The push handle of a floor cleaning robot turns on two pivots. This is the fixed half of one, visible from outside. Distances are from the outer face of the frame's bracket, along the pivot's axis.

- Bracket: 3 mm steel with an 8.5 mm hole on the axis and four of 6.1 mm on a 26 mm circle.
- A shoulder bolt, 8 mm stepping to 12 mm, clamps the part at 19 mm.
- Turning half: begins at 43.3 mm. It has a groove 2.8 mm deep between radii 18.85 and 21.55, open 172 degrees to each side of the handle; the handle must stop at 160 degrees.
- Lock: a disc with a 29 mm root, 34 mm tip and nine 6 mm teeth. It lies from 39 to 47 mm, and pressed in from 34 to 42. A 20 mm spring behind it starts at 19 mm.
- The cover's opening is 45.7 mm.
- Torque through the lock: 49 N m. Leaning on the opened handle presses the stop with 36 N m.
- 3,000 a year.

Nine tooth pockets, a stop and four pegs in one piece, 3,000 times a year, suit die casting. Aluminium A380 carries the load. Each tooth presses with 49,000 / (9 × 15.25) = 357 N on the flat of its flank, 1.5 × 4 = 6 mm², or 60 MPa; A380 yields at about 160.

The body is 44 mm across and tapers to pass the cover's opening. It ends at 43 mm, 0.3 mm short of the turning half. The toothed pocket is 24 mm deep, with 0.4 mm of play round the lock, and takes the whole disc when it is pressed in. The bolt's shoulder and the spring both bear on its 4 mm floor.

Four 5.8 mm pegs enter the bracket and carry the torque: 49,000 / (13 × 4) = 942 N each, 36 MPa in shear. A lug 6.5 mm high and 16 degrees to each side stops the handle. One of 2.8 mm, to suit the groove in the brief, would be too weak: 36 N m puts 1,800 N on about 5 mm² of its end, or 360 MPa where A380 yields at 160. The higher lug has 6.2 × 1.96 = 12 mm² and 150 MPa there. Its 16 degrees keep the bending at its root to 130 MPa, where 12 degrees would give 230. The margin is small: a harder lean dents the lug until the lock's teeth share the load.

The turning half's designer is asked for a groove to match, 6.5 mm deep and open 176 degrees to each side; 176 - 16 gives the 160 degree stop. The 8 degrees of metal left between the groove's ends are 2.8 mm thick and held at both sides, so 1,800 N shears them at about 50 MPa. The turning half's web is 7.7 mm thick, so the deeper groove alone would leave 1.2 mm of it to carry the handle; the web is to grow outward by the same 3.7 mm, which keeps 4.9 mm behind the groove. This lug doesn't fit a groove of 2.8 mm, so neither die is cut before the groove is agreed.

The pegs and the lug's ends lean by 2 degrees, since without draft they would drag in the die. That leaves the pegs 5.6 mm at the tip; the groove's ends are to take the same slope.

CAD program (OpenSCAD, mm):

```openscad
/* Pivot base. z runs outward along the pivot's axis from the robot's middle, so the bracket's outer face is at z = 165; the folded handle lies toward +x. */

$fn = 96;

DRAFT = 1;
DIE_DRAFT = 2;
LOCK_DRAFT = 0.6;
PLATE = 3;
CLEAR_8 = 8.5;  // clearance hole: lies between ISO 273's 8.4 and 9
BASE_D = 44;
BASE_X = [165, 208];
LOCK_TEETH = 9;
LOCK_ROOT = 29;
LOCK_TIP = 34;
LOCK_GROW = 0.4;
STOP_RADII = [19.1, 21.3];
STOP_LUG = 16;  // half the lug's angle
STOP_HEIGHT = 6.5;
BASE_FLOOR_X = 184;
BASE_PEG_PCD = 26;
EPS = 0.1;

z0 = BASE_X[0];
z1 = BASE_X[1];
underside = BASE_FLOOR_X - 4;

module down_from(z) {
    translate([0, 0, z]) mirror([0, 0, 1]) children();
}

module square_holes(pcd) {
    for (k = [0:3])
        rotate(45 + 90 * k) translate([pcd / 2, 0, 0]) children();
}

// A round boss that starts at z = 0 and narrows by its taper; over carries it back past its start.
module boss(d, length, taper = DRAFT, over = EPS) {
    translate([0, 0, -over])
        cylinder(h = length + over,
                 d1 = d + 2 * over * tan(taper),
                 d2 = d - 2 * length * tan(taper));
}

module lock_pocket(depth, grow) {
    boss(LOCK_ROOT + 2 * grow, depth, LOCK_DRAFT);
    for (k = [0:LOCK_TEETH - 1])
        rotate(k * 360 / LOCK_TEETH)
            translate([LOCK_TIP / 2 - 3, 0, 0])
                hull()
                    for (x = [-2, 2], y = [-2, 2])
                        translate([x, y, 0]) boss(2 * (1 + grow), depth, LOCK_DRAFT);
}

// The lug that meets the ends of the turning half's groove and so stops the handle; it leans all round, to leave the die.
module stop_sector(half_angle, height) {
    r0 = STOP_RADII[0];
    r1 = STOP_RADII[1];
    lean = height * tan(DIE_DRAFT);
    difference() {  // turned too long, then cut to its leaning ends
        rotate(-2 * half_angle)
            rotate_extrude(angle = 4 * half_angle)
                polygon([
                    [r0, -EPS], [r1, -EPS], [r1, 0],
                    [r1 - lean, height], [r0 + lean, height], [r0, 0]
                ]);
        for (side = [0, 1])
            mirror([0, side, 0])
                rotate(half_angle)
                    rotate([DIE_DRAFT, 0, 0])
                        translate([0, 0, -1])
                            cube([r1 + 5, r1, height + 2]);
    }
}

difference() {
    union() {
        difference() {
            union() {
                down_from(z1) boss(BASE_D, z1 - z0, over = 0);
                translate([-BASE_D / 2 - 0.05, -2.2, z1 - 2.9])
                    cube([1.05, 4.4, 2.9]);  // pad for the gate
            }
            translate([0, 0, z0]) boss(2 * 18.8, underside - z0);
        }
        down_from(underside) boss(15, underside - z0);
        square_holes(BASE_PEG_PCD) {
            down_from(underside) boss(7.4, underside - z0);
            down_from(z0) boss(5.8, PLATE, DIE_DRAFT);
        }
        translate([0, 0, z1]) stop_sector(STOP_LUG, STOP_HEIGHT);
    }
    down_from(z1) lock_pocket(z1 - BASE_FLOOR_X, LOCK_GROW);
    down_from(BASE_FLOOR_X) boss(CLEAR_8, BASE_FLOOR_X - z0 + EPS, -DRAFT);
}
```
